- Lifts one corner of a 133 g quadcopter: 0.33 N in hover at 4,700 rpm, 0.48 N at 5,700 rpm. It turns anticlockwise seen from above.
- The motor's gearing gives 3.7 mN·m in hover and 5.5 mN·m at full throttle.
- Datum: the flat top of the motor pod, z = 0, on the rotor axis.
- Drive post: 4.4 mm round with two flats 3.4 mm apart at its top, z = 13.2, widening downward by 0.6° a side. Below z = 2.4 it is a 4.6 mm foot.
- A 1.7 mm tapping screw, 6 mm long with a 3.2 mm head, enters the post's top and needs 5 mm of grip there.
- A cap, 10.6 mm across at its rim, covers the screw. Its bore is 8.56 mm wide and 2.4 mm deep, with crush ribs 8.4 mm across.
- Neighbouring rotor axes are 162.6 mm away; the discs must not touch.
- Blades hit furniture, and users replace them.
- 400,000 a year.

Power for a given thrust falls with diameter, so I go to 144 mm. That leaves a little over 18 mm between neighbouring discs.

There are two blades. The chord is widest, about 21 mm, a third of the way out, and narrows to 7 mm at the tip. Pitch falls from about 23° near the hub to 9°, because the outer blade moves faster.

At full throttle each blade lifts 0.24 N some 45 mm from the hub's wall. Where it leaves the hub it is about 10 × 1.5 mm with thinner edges, so the stress is roughly 11/2.4 = 5 MPa. PP carries that easily and bends when it hits a chair leg.

The hub is a hollow 11 mm drum, which keeps its walls thin. Inside, a tube grips the post's flats over 8 mm and bears on its top through a 1 mm floor, which leaves the screw its 5 mm of grip.

An 8.6 mm seat on top takes the cap. The injection gate lies on the hub under that cap, out of sight.

The model, in build123d:

```python
"""Propeller CCW, from the hub's lower edge, which lies 1.5 mm above the pod's flat top. The sleeve is the drive post."""

import functools
import math
from build123d import *

DRAFT = 0.6
CUT = Mode.SUBTRACT
SCREW_FREE = 1.9
BUSH_FLANGE = 0.5
CARRIER_Z = 85.6
CARRIER_H = 30.7
SLEEVE_Z = CARRIER_Z + CARRIER_H + BUSH_FLANGE
SLEEVE_D = 4.6
SLEEVE_FLATS = 3.4
SLEEVE_L = 13.2
PROP_Z = 118.3
HUB_D, HUB_H, BLADE_Z = 11, 8, 5.2
HUB_SOCKET = 8  # length over which the sleeve's flats drive it
HUB_SEAT = SLEEVE_Z + SLEEVE_L - PROP_Z  # bears on the sleeve's end
HUB_TOP = HUB_SEAT + 1
CAP_SEAT_D = 8.6
CAP_SEAT_H = 2.2
BLADE_EDGE, BLADE_CAMBER = 0.7, 0.04
BLADE = [(3, 7.5, 0.5, 22, 1.6), (9, 13.5, 0.46, 24, 1.4), (16, 18.5, 0.42, 23, 1.2), (24, 21, 0.39, 20, 1.1), (33, 20.5, 0.37, 17, 1.0),
         (43, 18.5, 0.36, 14, 0.9), (53, 15.5, 0.35, 12, 0.85), (62, 13, 0.34, 10, 0.8), (69, 11, 0.33, 9, 0.75), (72, 7, 0.35, 9, 0.75)]


def lean(height, draft=DRAFT):
    return abs(height) * math.tan(math.radians(draft))


def post(d, root, tip, at=(0, 0), draft=DRAFT, mode=Mode.ADD):
    """A boss, pin or cored hole along z, d across at its tip and wider toward its root."""
    plane = Plane((*at, root), x_dir=(0.6, 0.8, 0), z_dir=(0, 0, tip - root))
    high = abs(tip - root)
    add(Solid.make_cone(d / 2 + lean(high, draft), d / 2, high, plane) if draft else Solid.make_cylinder(d / 2, high, plane), mode=mode)


def block(x0, x1, y0, y1, root, tip, draft=DRAFT, corner=0, mode=Mode.ADD):
    """A rib, pad or pocket along z, of these sizes at its tip and wider toward its root."""
    grow = lean(tip - root, draft)
    plane = Plane(((x0 + x1) / 2, (y0 + y1) / 2, root), x_dir=(1, 0, 0), z_dir=(0, 0, tip - root))
    base = Face.make_rect(abs(x1 - x0) + 2 * grow, abs(y1 - y0) + 2 * grow, plane)
    if corner:
        base = base.fillet_2d(corner + grow, base.vertices())
    add(Solid.extrude_taper(base, (0, 0, tip - root), draft) if draft else Solid.extrude(base, (0, 0, tip - root)), mode=mode)


def blend(rows, u):
    """The smooth curve that control rows guide: u is 0 beside the second row, 1 beside the third."""
    i = min(max(int(u), 0), len(rows) - 4)
    s = u - i
    weights = ((1 - s) ** 3, 3 * s**3 - 6 * s * s + 4, -3 * s**3 + 3 * s * s + 3 * s + 1, s**3)
    return [sum(w * v for w, v in zip(weights, column)) / 6 for column in zip(*rows[i : i + 4])]


def flatted_post(play, root, tip):
    """The sleeve's driving end, or with play its socket in the propeller."""
    with BuildPart() as drive:
        post(SLEEVE_D - 0.2 + play, root, tip)
        block(-SLEEVE_D, SLEEVE_D, -(SLEEVE_FLATS + play) / 2, (SLEEVE_FLATS + play) / 2, root, tip, mode=Mode.INTERSECT)
    return drive.part


def blade_line(row, side=0):
    """A blade section's upper (1), lower (-1) or middle (0) line, from the trailing edge to the leading one."""
    x, chord, ahead, pitch, thick = row
    cos, sin = math.cos(math.radians(pitch)), math.sin(math.radians(pitch))
    points = []
    for s in (k / 6 for k in range(7)):
        along, arch = chord * (s - 1 + ahead), 4 * s * (1 - s)
        high = BLADE_EDGE + (thick - BLADE_EDGE) * arch * (0.7 + 0.6 * s)
        points.append((x, along * cos, BLADE_Z + along * sin + chord * BLADE_CAMBER * (arch - 0.5) + side * high / (2 * cos)))
    return Edge.make_spline(points, parameters=list(range(7)))


def blade_rows():
    """Sections at close steps, so that the loft does not bulge."""
    ends = [tuple(2 * a - b for a, b in zip(*pair)) for pair in (BLADE[:2], BLADE[:-3:-1])]
    return [blend([ends[0], *BLADE, ends[1]], k / 2) for k in range(2 * len(BLADE) - 1)]


@functools.cache
def make_propeller_ccw():
    sections = []
    for row in blade_rows():
        upper, lower = blade_line(row, 1), blade_line(row, -1)
        sections.append(Wire([upper, Edge.make_line(upper @ 1, lower @ 1), lower, Edge.make_line(lower @ 0, upper @ 0)]))
    with BuildPart() as propeller:
        post(HUB_D - 0.1, BLADE_Z, 0)
        post(HUB_D - 0.1 + 2 * (lean(BLADE_Z) - lean(HUB_H - BLADE_Z)), BLADE_Z, HUB_H)
        with PolarLocations(0, 2):
            add(Solid.make_loft(sections))
        post(CAP_SEAT_D, HUB_H, HUB_H + CAP_SEAT_H - 0.3, draft=0)  # seat of the cap
        post(CAP_SEAT_D - 0.6, HUB_H + CAP_SEAT_H - 0.3, HUB_H + CAP_SEAT_H, draft=45)
        post(SLEEVE_D + 1.4, HUB_H + CAP_SEAT_H, HUB_TOP)  # over the sleeve's end
        post(HUB_D - 1.7, 0, HUB_H - 0.8, mode=CUT)
        post(SLEEVE_D + 1.4, HUB_H, HUB_SEAT - HUB_SOCKET)
        add(flatted_post(0.12, 0, HUB_SEAT), mode=CUT)
        post(SCREW_FREE, HUB_SEAT, HUB_TOP, draft=0, mode=CUT)
    return propeller.part


result = make_propeller_ccw()
```
